- Closes the hollow loop handle of a pool robot from below, where the fingers go. 30,000 a year.
- Datum: robot's middle, floor z = 0, nose toward −y.
- The handle's open lower edge runs through (y, z) = (−165, 198), (−135, 192), (−100, 185), (−40, 176). The piece covers it back to y = −40.
- Outside, the handle's edge is 316 mm wide at y = −40 and 300 mm at y = −100, and rounds to its nose at y = −166.6.
- The hand opening is 233 mm wide, with its front edge at y = −148 and corners of about 60 mm.
- Four handle bosses with 2.3 mm pilot holes, for 2.9 × 9.5 mm pan head screws, face down: tips at (±42, −156.4, 203.5) and (±125, −100, 194).
- Four fixed posts, up to 15.5 mm across, pass upward at x = ±127.5, y = −76 and −44.
- From y = −100 rearward the body lies 3 mm under the handle's edge.
- The lifting hand pulls 160 N forward on handle and piece together.
- Pool water, sun, bare fingers.

The body leaves only 3 mm under the handle's edge, so this is a thin U-shaped plate, 2.5 mm thick, that follows that edge and stops at the hand opening. It is injection moulded in ASA, which stands sun and pool water.

The bosses end well above the plate. Four wells therefore rise to meet them, each with a 2 mm floor and a 3.2 mm hole. The screw heads end at least 5 mm deep, out of reach of the fingers. If the plate had to carry the whole 160 N, each screw would see 40 N.

Holes of 16.8 mm let the posts through with at least 0.6 mm all round. The rear pair lies so close to the plate's end that its holes open into notches.

Bare fingers pull with up to 160 N over the plate's lower edge under the front of the hand opening. Left sharp, it would be a corner of about 78°. The underside's edges round the opening and along the nose therefore have a radius of 1.5 mm. Its outer edges along the sides would be sharper still, at about 50°, and hands reach them too. They have 1 mm, as 1.5 mm would take up nearly the whole height of the plate's flank there.

At the nose the plate is cut off at y = −166.6, flush with the handle. If it were 1 mm longer, it would stand out past the handle with a sharp upper edge.

The part in build123d (millimetres):

```python
"""Handle grip. Closes the handle from below."""

import math
from bisect import bisect
from functools import cache
from itertools import accumulate
from build123d import *

WALL = 2.5
DRAFT = 0.6
LEAN = math.tan(math.radians(DRAFT))
SIDES = (1, -1)
CLEAR_S = 1.6
WELL = 4.8  # a well's radius where none is given; this piece's wells give their own
SKIN = [(120, 192, -193, 178, 114, 40, 19, 46, 12), (130, 190, -192, 177, 112, 42, 18, 35, 13), (137, 187, -191, 176, 110, 44, 17, 24, 14),
        (143, 184, -190, 175, 108, 46, 17, 14, 15), (153, 177, -188, 174, 104, 48, 15, 5, 16), (169, 164, -183, 171, 95, 52, 11, 0, 19),
        (195, 142, -169, 163, 80, 54, 6, 0, 22), (214, 127, -161, 154, 71, 50, 4, 0, 23), (228, 116, -155, 146, 63, 46, 3, 0, 23)]
HEM = [(-200, 202), (-165, 198), (-135, 192), (-100, 185), (-40, 176), (3, 168), (22, 163), (36, 154), (48, 144), (60, 138), (80, 136), (110, 136), (130, 134), (150, 129), (175, 126), (215, 124)]
TOP_Z = 220
HAND_X, HAND_Y, HAND_CORNER, HANDLE_NOSE, GRIP_END = 116.5, -148, 60, -166.6, -40
FINGER_R, SIDE_R = 1.5, 1  # radii of the underside's edges: round the opening and along the nose, and along the sides
HANDLE_SCREWS = [(s * 127.5, y) for s in SIDES for y in (-76, -44)]
GRIP_SCREWS = [(s * x, y, z) for s in SIDES for x, y, z in ((42, -156.4, 201.5), (125, -100, 192))]


def steps(a, b, count):
    return [a + (b - a) * k / count for k in range(count + 1)]


def ease(v, a, b):
    t = min(max((v - a) / (b - a), 0), 1)
    return t * t * (3 - 2 * t)


def along(rows, at):
    """The row at a station between the given ones, on smooth curves that never overshoot them."""
    k = min(max(bisect([r[0] for r in rows], at) - 1, 0), len(rows) - 2)
    rates = [[(v - u) / (b[0] - a[0]) for u, v in zip(a, b)] for a, b in zip(rows, rows[1:])]
    slopes = [rates[0], *([2 * p * q / (p + q) if p * q > 0 else 0 for p, q in zip(a, b)] for a, b in zip(rates, rates[1:])), rates[-1]]
    h = rows[k + 1][0] - rows[k][0]
    t = (at - rows[k][0]) / h
    return [(1 + 2 * t) * (1 - t) ** 2 * a + t * (1 - t) ** 2 * h * p + t * t * (3 - 2 * t) * b + t * t * (t - 1) * h * q
            for a, b, p, q in zip(rows[k], rows[k + 1], slopes[k], slopes[k + 1])]


def outline(points):
    return Face(Wire.make_polygon(points))


def turned(*points):
    """A profile of (radius, z), revolved about z."""
    return Solid.revolve(outline([(r, 0, z) for r, z in points]), 360, Axis.Z)


def rod(r, z0, z1):
    return turned((0, z0), (r, z0), (r, z1), (0, z1))


def well(mouth, seat, r=WELL, grow=0.0):
    """The hollow of a post in which a screw's head sinks from mouth to seat; with grow, the post itself."""
    top = seat + math.copysign(grow, seat - mouth)
    return turned((0, mouth), (r + grow + abs(top - mouth) * 0.02, mouth), (r + grow, top), (0, top))


def slab(x0, x1, y0, y1, z0, z1):
    return Solid.make_box(x1 - x0, y1 - y0, z1 - z0, Plane(origin=(x0, y0, z0)))


def across(face, x0=-215, x1=215):
    """A side view (y, z), extruded along x."""
    return Solid.extrude(Plane.YZ.offset(x0) * face, (x1 - x0, 0, 0))


def plan(z, half, nose, tail, nose_r, tail_r, pinch=0, fender=0, bow=0):
    """Points round a plan outline with full, flowing corners."""
    bend = [(0.25 * (1 - math.sin(t * math.pi / 2)) + 0.75 * (1 - t) ** 2, 0.25 * (1 - math.cos(t * math.pi / 2)) + 0.75 * t * t) for t in steps(0, 1, 6)]
    side = [(x, nose) for x in steps(0, half - nose_r, 3)[:-1]] + [(half - nose_r * u, nose + nose_r * v) for u, v in bend]
    side += [(half, y) for y in steps(nose + nose_r, tail - tail_r, 8)[1:-1]]
    side += [(half - tail_r * v, tail - tail_r * u) for u, v in bend] + [(x, tail) for x in steps(half - tail_r, 0, 3)[1:]]
    side = [(x + x / half * (fender * ease(y, -40, 100) * ease(y, 172, 112) - pinch * ease(y, -40, 150)), y - bow * (x / half) ** 2 * ease(y, 0, tail)) for x, y in side]
    return [Vector(x, y, z) for x, y in [(-x, y) for x, y in side[:0:-1]] + side[:-1]]


def hull(rows, wall=0.0, count=11, start="tail"):
    """A smooth upright body through plan outlines, which start at the "tail" or the "nose"; with wall, the room inside it."""
    ordered = lambda ring: ring if start == "tail" else ring[len(ring) // 2:] + ring[:len(ring) // 2]
    middle = ordered(plan(*rows[len(rows) // 2]))
    run = [0, *accumulate((b - a).length for a, b in zip(middle, middle[1:] + middle[:1]))]
    rings = []
    for k, z in enumerate(steps(rows[0][0], rows[-1][0], count)):
        ring, above = ordered(plan(*along(rows, z))), ordered(plan(*along(rows, z + 0.5)))
        outward = [(ring[(i + 1) % len(ring)] - ring[i - 1]).cross(q - p).normalized() for i, (p, q) in enumerate(zip(ring, above))]
        if k in (0, count):  # the end rings stay flat
            outward = [Vector(n.X, n.Y, 0) / (1 - n.Z ** 2) for n in outward]
        rings.append(Wire([Edge.make_spline([p - n * wall for p, n in zip(ring, outward)], periodic=True, parameters=run)]))
    return Solid.make_loft(rings)


@cache
def flank(part, wall=0.0):
    return hull(SKIN, wall, start="tail" if part == "handle" else "nose")


@cache
def above_hem():
    with BuildSketch() as side:
        with BuildLine():
            hem = Spline(HEM)
            Polyline(hem @ 1, (HEM[-1][0], 290), (HEM[0][0], 290), hem @ 0)
        make_face()
    return across(side.face(), -240, 240)


@cache
def hand_hole(grow=0.0, lean=LEAN):
    """The opening inside the handle."""
    out = lambda z: grow + (z - TOP_Z) * lean
    return hull([(z, HAND_X + out(z), HAND_Y - out(z), 160, HAND_CORNER + out(z), 40) for z in (150, 240)], count=1)


def grip_wells(wall=0.0, seat=0.0):
    return [Pos(x, y) * well(along(HEM, y)[1] - 8, z + seat, 3.1 + wall) for x, y, z in GRIP_SCREWS]


def over_grip(drop=WALL):
    """All that lies over the grip's underside, or over a level within the plate. It is as smooth as the hem, so that round edges can follow it."""
    return Pos(0, 0, -drop) * above_hem()


def behind_nose():
    """All that lies behind the grip's flat nose, with the round edge under it; further back it stays clear of the underside."""
    foot = (HANDLE_NOSE, along(HEM, HANDLE_NOSE)[1] - WALL)
    with BuildSketch() as side:
        Polygon(foot, (0, 160), (0, 260), (HANDLE_NOSE, 260), align=None)
        fillet(side.vertices().sort_by_distance(foot)[0], FINGER_R)
    return across(side.face())


with BuildPart() as grip:
    add(flank("handle") & slab(-200, 200, -200, GRIP_END, 160, 210))
    add(over_grip(), mode=Mode.INTERSECT)
    add(hand_hole(), mode=Mode.SUBTRACT)
    # the lower edges that hands reach are rounded while the piece is still a thick block: first at the opening, then outside
    for y, r in ((HAND_Y, FINGER_R), (HANDLE_NOSE, SIDE_R)):
        fillet(grip.edges().sort_by_distance((0, y, 190))[0], r)
    add(behind_nose(), mode=Mode.INTERSECT)
    add(above_hem(), mode=Mode.SUBTRACT)
    add([post & over_grip(WALL / 2) for post in grip_wells(1.6, 2)])  # the wells' posts are rooted in the plate
    add([*grip_wells(), *[Pos(x, y) * rod(CLEAR_S, z - 1, z + 3) for x, y, z in GRIP_SCREWS]], mode=Mode.SUBTRACT)
    add([Pos(x, y) * rod(8.4, 160, 200) for x, y in HANDLE_SCREWS if y < GRIP_END], mode=Mode.SUBTRACT)

result = grip.part
```
